Design the moving table of a six-legged positioner, which carries 1,000 kg; 20 are needed a year. The datum is the centre of its top face. Payloads use M8 screws: twelve at radius 150, every 30° from 0°; three at radius 280, 15° apart, about each of 30°, 150° and 270°; and two at radius 202, 15° to each side of 90°, 210° and 330°. M20 eye bolts with 30 mm shanks go in at radius 230, at 30°, 150° and 270°. Six round fork feet, 95.8 across, seat 24 below the datum at (±54, −194) and at the same points turned by 120° and 240°. Each has four M6 screws reaching 10 past its seat, at radius 40 and 20° off the x direction, and a 5 mm dowel 41 toward +x, standing 7 in; these turn likewise. A strut pushes or pulls with up to 7.4 kN rated and 9 kN at peak. Keep a 200 mm hole clear.

The eye bolts set the thickness. A 30 mm shank needs 34 mm of thread and a 38 mm core hole, so a 40 mm plate keeps 2 mm closed below.

The feet seat 24 mm under the top, so they sink into 16 mm recesses, bored 96 mm for a close fit. Neighbouring recesses keep a 12 mm wall between them. The M6 threads are 12 mm deep, and their drilled points stop about 8 mm under the payload face.

The outline is a 600 mm disc with three flats 226 mm from the centre. It keeps metal at the corners, where the feet and outer screws are, and drops it between them. The central hole is 250 mm.

I mill it from 6061-T6 plate: payload face and outline first, then all six seats in one set-up, so that their positions agree. The top edges and the six corners have 2 mm chamfers.

The model, in build123d:

```python
"""Platform. The origin is the centre of its underside; the datum, the centre of the top face, is at z = 40."""

import math
from collections import namedtuple
from build123d import *

Tap = namedtuple("Tap", "d pitch core clear")  # ISO 261 thread, tap drill, ISO 273 clearance hole
M6 = Tap(6, 1, 5, 6.6)
M8 = Tap(8, 1.25, 6.8, 9)
M20 = Tap(20, 2.5, 17.5, 22)
RUN_OUT = 3  # pitches of drilled hole under a blind thread
POINT_ANGLE = 140
EDGE = 0.5  # lead-in chamfer
SECTORS = (0, 120, 240)  # each holds a left and a right strut
PLATFORM_JOINT = (54, -194)
PLATFORM_D, PLATFORM_FLAT, PLATFORM_T, PLATFORM_APERTURE = 600, 226, 40, 250
PLATFORM_CHAMFER = 2  # round the top and down the six corners
PAYLOAD_HOLES = ([(150, a) for a in range(0, 360, 30)]
                 + [(280, 30 + a + b) for a in SECTORS for b in (-15, 0, 15)]
                 + [(202, 90 + a + b) for a in SECTORS for b in (-15, 15)])
PAYLOAD_DEPTH = 16
LIFT_HOLES, LIFT_DEPTH, LIFT_CORE_DEPTH = [(230, 30 + a) for a in SECTORS], 34, 38  # a DIN 580 M20 eye bolt, with its shank of 30, seats on its collar
FORK_D = 96
FOOT_T = 16
FORK_SCREW_R, FORK_SCREW_ANGLES = 40, (20, 160, 200, 340)
FORK_TAP_DEPTH = 12
DOWEL_R = 41
DOWEL_DEPTH = 7
DOWEL_TIGHT = 4.98
Section = namedtuple("Section", "outside bore")
HANGING = (Align.CENTER, Align.CENTER, Align.MAX)
UNDERSIDE = Rot(180, 0, 0)


def polar(r, angle):
    return r * math.cos(math.radians(angle)), r * math.sin(math.radians(angle))


def turned_by(angle, x, y):
    return polar(math.hypot(x, y), math.degrees(math.atan2(y, x)) + angle)


def circle_of(r, angles):
    return [polar(r, a) for a in angles]


def chamfered(section):
    """The closed outline of a section as (radius, z), its chamfers cut."""
    corners = [(Vector(p[0] / 2, p[1]), p[2] if len(p) > 2 else 0) for p in [*section.outside, *reversed(section.bore)]]
    outline = []
    for (before, _), (at, size), (after, _) in zip(corners[-1:] + corners, corners, corners[1:] + corners[:1]):
        outline += [at + (before - at).normalized() * size, at + (after - at).normalized() * size] if size else [at]
    return [(p.X, p.Y) for p in outline]


def half_section(section):
    with BuildSketch(Plane.XZ) as sketch:
        Polygon(*chamfered(section), align=None)
    return sketch.sketch


def point_length(d):
    return d / 2 / math.tan(math.radians(POINT_ANGLE / 2))


def drilled(d, depth, mouth=0.0):
    """What a drill takes under z = 0, with a countersunk mouth."""
    top = [(d, (d - mouth) / 2), (mouth, 0)] if mouth else [(d, 0)]
    with BuildPart() as hole:
        revolve(half_section(Section([(d, -depth), *top], [(0, -depth - point_length(d)), (0, 0)])), Axis.Z)
    return hole.part


def tapped(tap, depth):
    """A blind thread with its drilled run-out."""
    with BuildPart() as hole:
        add(drilled(tap.core, depth + RUN_OUT * tap.pitch))
        add(drilled(tap.d, 0.01 + tap.pitch, tap.d + tap.pitch) & Cylinder(tap.d, tap.pitch, align=HANGING, mode=Mode.PRIVATE))
        Cylinder(tap.d / 2, depth, align=HANGING)
    return hole.part


def counterbored(d, bore, depth, length):
    with BuildPart() as hole:
        Cylinder(bore / 2, depth, align=HANGING)
        Cylinder(d / 2, length, align=HANGING)
    return hole.part


FORK_SCREWS = circle_of(FORK_SCREW_R, FORK_SCREW_ANGLES)
STRUTS = [(sector, side) for sector in SECTORS for side in (-1, 1)]


def fork_seats(joint):
    """The six seats of a plate, seen from above: centre, and the way that the fork's x points."""
    return [(turned_by(sector, side * joint[0], joint[1]), sector) for sector, side in STRUTS]


def fork_seat():
    """A fork's seat under z = 0: a recess for the foot, four threads and the dowel hole."""
    with BuildPart() as seat:
        revolve(half_section(Section([(FORK_D, -FOOT_T), (FORK_D, -EDGE), (FORK_D + 2 * EDGE, 0)], [(0, -FOOT_T), (0, 0)])), Axis.Z)
        with Locations(*[(x, y, -FOOT_T) for x, y in FORK_SCREWS]):
            add(tapped(M6, FORK_TAP_DEPTH))
        with Locations((DOWEL_R, 0, -FOOT_T)):
            add(drilled(DOWEL_TIGHT, DOWEL_DEPTH + 1))
    return seat.part


def plate_outline(d, flat, aperture, corner):
    with BuildSketch() as outline:
        Circle(d / 2)
        RegularPolygon(flat, 3, major_radius=False, rotation=corner, mode=Mode.INTERSECT)
        Circle(aperture / 2, mode=Mode.SUBTRACT)
    return outline.sketch


def platform_blank():
    with BuildPart() as blank:
        extrude(plate_outline(PLATFORM_D, PLATFORM_FLAT, PLATFORM_APERTURE, -90), PLATFORM_T)
        chamfer([e for e in blank.edges().filter_by(Axis.Z) if e.center().length > PLATFORM_FLAT], PLATFORM_CHAMFER)
    return blank.part


with BuildPart() as platform:
    add(platform_blank())
    chamfer(platform.edges().group_by(Axis.Z)[-1], PLATFORM_CHAMFER)
    chamfer(platform.edges().group_by(Axis.Z)[0], EDGE)
    with Locations(*[Pos(*at) * Rot(0, 0, way) * UNDERSIDE for at, way in fork_seats(PLATFORM_JOINT)]):
        add(fork_seat(), mode=Mode.SUBTRACT)
    with Locations(*[(*polar(*hole), PLATFORM_T) for hole in PAYLOAD_HOLES]):
        add(tapped(M8, PAYLOAD_DEPTH), mode=Mode.SUBTRACT)
    with Locations(*[(*polar(*hole), PLATFORM_T) for hole in LIFT_HOLES]):
        add(counterbored(M20.core, M20.d, LIFT_DEPTH, LIFT_CORE_DEPTH), mode=Mode.SUBTRACT)
        add(drilled(M20.d, M20.pitch, M20.d + M20.pitch), mode=Mode.SUBTRACT)

result = platform.part
```
